- Turns a diffraction grating in an optical instrument. One degree shifts the wavelength by up to 54 nm.
- Datum: shaft axis; angle 0 toward the pinion at the home position; z 0 at the gear's underside.
- Pinion: steel, 18 teeth, module 0.5, 20° pressure angle, centre 64.5 mm away, z -2.5 to 5.5.
- Swing: -1.5° to +36.75°.
- Sits on a 24 mm table with a 5.97 mm spigot, 2.7 high. A grating bracket lies on top; two M3 screws at (6,±6) pass through both.
- A spring post with a 3.03 mm pin is pressed in 19 mm from the axis at 72°; pull up to 5 N.
- Home fork at radius 60, -41.25°: an edge must stand there at home. Its slot spans z -1.5 to 4.5.
- Stop pins, 4 mm, at radius 48, at -45.1° and +44.4°.
- Run into a stop, the motor puts 420 N mm on the pinion.
- No grease near the optics. 2,000 a year.

The centre distance gives a 60 mm pitch radius, which is 240 teeth on a full wheel. Only part of it is ever used, so the gear is a sector from -41.25° to +5.25° with 31 teeth. At both ends of the swing at least two teeth remain beyond the line of centres. The same straight edges meet the stop pins, and one of them marks home in the fork.

It is cut from 3 mm brass sheet, which runs dry against the steel pinion, and then hobbed. A tooth error of 0.05 mm would turn the grating by 0.048°, or 2.6 nm, so laser-cut teeth will not do.

In a stall the tooth force is 420 / 4.5 = 93 N. On a 3 mm face that is about 135 MPa at the root, which calls for hard-rolled sheet.

The hub has a 13 mm radius and covers the table. Its 6 mm bore centres on the spigot. A rounded ear, 10 mm wide, carries the spring post's hole.

CAD program (CadQuery, mm):

```python
"""Sector gear."""

from math import acos, cos, radians, sin, tan
import cadquery as cq

SIDES = (-1, 1)
CLEAR = {3: 3.4, 4: 4.5}  # clearance holes, by thread
MODULE = 0.5
SECTOR_TEETH = 240
BACKLASH = 0.03
TOOTH = 360 / SECTOR_TEETH
SECTOR = (-27.5 * TOOTH, 3.5 * TOOTH)  # edges, in degrees from the direction to the pinion at home
PITCH_R = MODULE * SECTOR_TEETH / 2
BEARING = (6, 13, 5)
SECTOR_T = 3
TABLE_HOLES = [(6, s * 6) for s in SIDES]
EAR_R, EAR_ANGLE = 19, 72
POST_PIN = 3


def polar(r, angle):
    return (r * cos(radians(angle)), r * sin(radians(angle)))


def tooth_gap(teeth):
    """The room between two involute teeth, about the x axis."""
    pitch = MODULE * teeth / 2
    base, root, tip = pitch * cos(radians(20)), pitch - 1.25 * MODULE, pitch + 1.3 * MODULE
    involute = lambda r: tan(acos(base / r)) - acos(base / r)
    half = lambda r: radians(90 / teeth) + BACKLASH / 2 / pitch + involute(r) - involute(pitch)
    point = lambda r, s: (r * cos(half(r)), s * r * sin(half(r)))
    return (
        cq.Workplane("XY")
        .moveTo(*point(root, -1))
        .threePointArc(point(pitch, -1), point(tip, -1))
        .lineTo(*point(tip, 1))
        .threePointArc(point(pitch, 1), point(root, 1))
        .close()
        .extrude(SECTOR_T)
    )


def sector_blank():
    r = PITCH_R + MODULE
    wedge = (
        cq.Workplane("XY")
        .lineTo(*polar(r, SECTOR[0]))
        .threePointArc(polar(r, sum(SECTOR) / 2), polar(r, SECTOR[1]))
        .close()
        .extrude(SECTOR_T)
    )
    hub = cq.Workplane("XY").circle(13).extrude(SECTOR_T)
    ear = (
        cq.Workplane("XY")
        .transformed(rotate=(0, 0, EAR_ANGLE))
        .center(EAR_R - 5, 0)
        .slot2D(20, 10)
        .extrude(SECTOR_T)
    )
    return wedge.union(hub).union(ear)


gap = tooth_gap(SECTOR_TEETH).val()
gaps = (
    cq.Workplane("XY")
    .polarArray(0, SECTOR[0], SECTOR[1] - SECTOR[0], round((SECTOR[1] - SECTOR[0]) / TOOTH) + 1)
    .eachpoint(lambda loc: gap.moved(loc))
)

result = (
    sector_blank()
    .cut(gaps)
    .faces(">Z")
    .workplane(origin=(0, 0, 0))
    .pushPoints(TABLE_HOLES)
    .hole(CLEAR[3])
    .pushPoints([(0, 0)])
    .hole(BEARING[0])
    .pushPoints([polar(EAR_R, EAR_ANGLE)])
    .hole(POST_PIN)
)
```
